Close the lower corner of a helicopter's body, at nose and tail alike, with one part.

It meets the body at an upright seam. There the section is 600 mm wide at the waist and 178 mm deep: an arc of 300 mm radius from the waist through 26°, an arc of 83 mm, then a flat bottom. At the waist it meets an upper cap, whose rim closes in at 3° from the seam and rounds off 190 mm beyond it.

Two M5 threads wait behind the skin, one each side, 13 mm from the seam and 55 mm below the waist. Rain and spilt liquid must run out at the lowest point. It takes rotor wash, grit and sun, but carries nothing. We need 60 a year and have little money for tools.

This is a shallow bowl curved both ways, so folded sheet won't do, and an injection mould is out of reach for 60 a year. I form it from ASA sheet over one raised tool. ASA keeps its strength in sunlight, and takes paint.

The skin follows the body's section at the seam and tapers inward from there at 3°. That matches the upper cap's rim and lets the part lift off its tool. Lower down it reaches less far forward, so the underside sweeps up toward the tip.

The wall is 2.8 mm, stiff enough in a double curve without ribs. Two 5.5 mm holes take the M5 screws, with a little room for trimming error. At the bottom of the seam a half-round notch of 30 mm radius lets water out; it is too wide for ash to block easily.

The shape is symmetrical left to right, so turned end for end it fits nose and tail.

The part in build123d (millimetres):

```python
"""Chin. The lower cap, alike at both ends. Drawn in place at the tail: the seam is at x = 1135, the waist at z = 868, the body's middle at y = 0; x points aft and z up."""

from math import copysign, cos, floor, radians, sin, tan
from build123d import *

X = Vector(1, 0, 0)
Z = Vector(0, 0, 1)
BOTH = (-1, 1)
REAR = 1
EDGE = 0.5  # usual chamfer in half_section; this part has none
HALF_WIDTH = 300
WAIST_Z = 868
BELLY_Z = 690
SEAM_X, SEAM_GAP = 1135, 0.6
WALL, LOWER_WALL = 3, 2.8  # above and below the waist
TUCK = 26
CAP_REACH, CAP_RAKE, TAIL_FLAT_Z = 190, 6.5, 1365
CAP_DRAFT = 3  # the caps taper from the seam to leave their tools
SEAM_SCREW_RUN = 13
CHIN_SCREW_U = 0.13


def spot(at, z=Z, x=None):
    """The place at a point, with its z (and x) along the given ways."""
    return Location(Plane(origin=at, x_dir=x, z_dir=z))


def half_section(profile, edge=EDGE):
    """The sketch that is revolved about z, from corners (diameter, z). Square outside corners get a chamfer; a third number sets its size."""
    corners = [Vector(p[0] / 2, p[1]) for p in profile]
    turn = copysign(1, sum(a.cross(b).Z for a, b in zip(corners, corners[1:] + corners[:1])))
    points = []
    for k, here in enumerate(corners):
        back, on = corners[k - 1] - here, corners[(k + 1) % len(corners)] - here
        square = abs(back.dot(on)) < 1e-6 and on.cross(back).Z * turn > 0 and here.X > 0
        size = profile[k][2] if len(profile[k]) > 2 else edge * (square and min(back.length, on.length) >= 2.8 * edge)
        points += [here + back.normalized() * size, here + on.normalized() * size] if size else [here]
    with BuildSketch(Plane.XZ) as section:
        with BuildLine():
            Polyline(*points, close=True)
        make_face()
    return section.sketch


def drill(mouths, way, d, depth, blind=False):
    """Holes from their mouths along a way; a blind one ends in the drill's point."""
    point = d / 2 / tan(radians(59)) * blind
    with BuildPart(mode=Mode.PRIVATE) as bit:
        revolve(half_section([(0, 0), (d, 0), (d, depth), (0, depth + point)], 0), Axis.Z)
    add([spot(mouth, way) * bit.part for mouth in mouths], mode=Mode.SUBTRACT)


def cross_drill(centres, way, d, length=120):
    drill([Vector(c) - Vector(way) * length / 2 for c in centres], way, d, length)


def ease(t):
    t = min(max(t, 0), 1)
    return t * t * (3 - 2 * t)


def spline_at(net, t):
    """The point at t (0 to 1) of the cubic curve that a control polygon draws."""
    net = [[2 * a - b for a, b in zip(net[0], net[1])], *net, [2 * a - b for a, b in zip(net[-1], net[-2])]]
    run = t * (len(net) - 3)
    k = min(max(floor(run), 0), len(net) - 4)
    f = run - k
    weights = ((1 - f) ** 3, 3 * f**3 - 6 * f * f + 4, -3 * f**3 + 3 * f * f + 3 * f + 1, f**3)
    return [sum(w * p[i] for w, p in zip(weights, net[k : k + 4])) / 6 for i in (0, 1)]


BILGE_R = (WAIST_Z - BELLY_Z - HALF_WIDTH * sin(radians(TUCK))) / (1 - sin(radians(TUCK)))
LOWER_RUNS = (HALF_WIDTH * radians(TUCK), BILGE_R * radians(90 - TUCK), (HALF_WIDTH - BILGE_R) * cos(radians(TUCK)))


def lower_section(x, u):
    """y and z from the waist (u = 0) to the keel (u = 1): the waist's arc, the bilge's arc, the flat bottom."""
    waist, bilge, bottom = LOWER_RUNS
    run = u * sum(LOWER_RUNS)
    if run < waist:
        return HALF_WIDTH * cos(run / HALF_WIDTH), WAIST_Z - HALF_WIDTH * sin(run / HALF_WIDTH)
    if run < waist + bilge:
        angle = radians(TUCK) + (run - waist) / BILGE_R
        return bottom + BILGE_R * cos(angle), BELLY_Z + BILGE_R * (1 - sin(angle))
    return sum(LOWER_RUNS) - run, BELLY_Z


def flank(section, side):
    """The skin of one side between the seams, by x and u."""

    def point(x, u):
        y, z = section(x, u)
        return Vector(x, side * y, z)

    return point


def cap_reach(z):
    """How far nose and tail stand beyond the seam, above the waist."""
    rise = z - WAIST_Z
    return CAP_REACH - tan(radians(CAP_RAKE)) * (rise - 40 if rise > 80 else rise * rise / 160)


def end_cap(section, end):
    """The skin of nose or tail, by v (-1 at the left seam, 1 at the right) and u. The tail's upright flat lies above the waist, so here flat is 0."""

    def point(v, u):
        y, z = section(end * SEAM_X, u)
        if z < WAIST_Z:
            reach = CAP_REACH * y / HALF_WIDTH * (1 - 0.4 * ((WAIST_Z - z) / (WAIST_Z - BELLY_Z)) ** 2)
        else:
            reach = (cap_reach(z) ** -20 + (1.15 * y) ** -20) ** -0.05  # above the waist only, so not used here
        flat = ease((z - WAIST_Z) / 85) * (1 - ease((z - TAIL_FLAT_Z) / 100)) * (end == REAR)
        taper = [(run, 1 - run * reach / y * tan(radians(CAP_DRAFT))) for run in (0, 0.15, 0.34)]
        plan = [*taper, (0.7, 0.86), (0.95 + 0.05 * flat, 0.63 + 0.08 * flat), (1, 0.4 + 0.15 * flat), (1, 0.2 + 0.08 * flat), (1, 0)]
        out, across = spline_at(plan, 1 - abs(v))
        return Vector(end * (SEAM_X + SEAM_GAP + reach * out), copysign(y * across, v), z)

    return point


def outward(skin, a, u):
    normal = (skin(a + 1e-4, u) - skin(a - 1e-4, u)).normalized().cross((skin(a, u + 1e-4) - skin(a, u - 1e-4)).normalized()).normalized()
    here = skin(a, u)
    inside = Vector(min(max(here.X, -SEAM_X), SEAM_X), 0, 1000)
    return normal * copysign(1, normal.dot(here - inside))


def under(skin, a, u, depth):
    return skin(a, u) - outward(skin, a, u) * depth


def spread(first, last, steps):
    return [first + (last - first) * k / steps for k in range(steps + 1)]


def curve(points, knots=None):
    return Edge.make_spline(points, parameters=knots or list(range(len(points))))


def shell_wall(skin, stations, us, wall=WALL):
    """The wall under a stretch of the skin, lofted through its sections."""
    outer, inner = (Shell.make_loft([Wire(curve([under(skin, a, u, depth) for u in us], us)) for a in stations]).face() for depth in (0, wall))
    rims = [Face.make_surface_from_curves(one, other) for one, other in zip(outer.edges(), inner.edges())]
    return Solid(Shell([outer, inner, *rims]))


def seam_spot(section, end, side, u):
    """Where a cap's screw sits, z outward and x toward the cap."""
    skin = flank(section, side)
    normal = outward(skin, end * SEAM_X, u)
    return spot(skin(end * (SEAM_X + SEAM_GAP), u), normal, X * end) * Rot(0, CAP_DRAFT * abs(normal.Y), 0) * Pos(SEAM_SCREW_RUN, 0, 0)


def way_of(place, local=Z):
    return (place * Pos(local)).position - place.position


def pierce(places, d):
    for place in places:
        cross_drill([place.position], way_of(place), d, 30)


CAP_STATIONS = spread(-1, 1, 42)

with BuildPart() as chin:
    add(shell_wall(end_cap(lower_section, REAR), CAP_STATIONS, spread(0.001, 0.94, 30), LOWER_WALL))
    cross_drill([(SEAM_X, 0, BELLY_Z)], Z, 60, 20)  # drain
    pierce([seam_spot(lower_section, REAR, side, CHIN_SCREW_U) for side in BOTH], 5.5)

result = chin.part
```
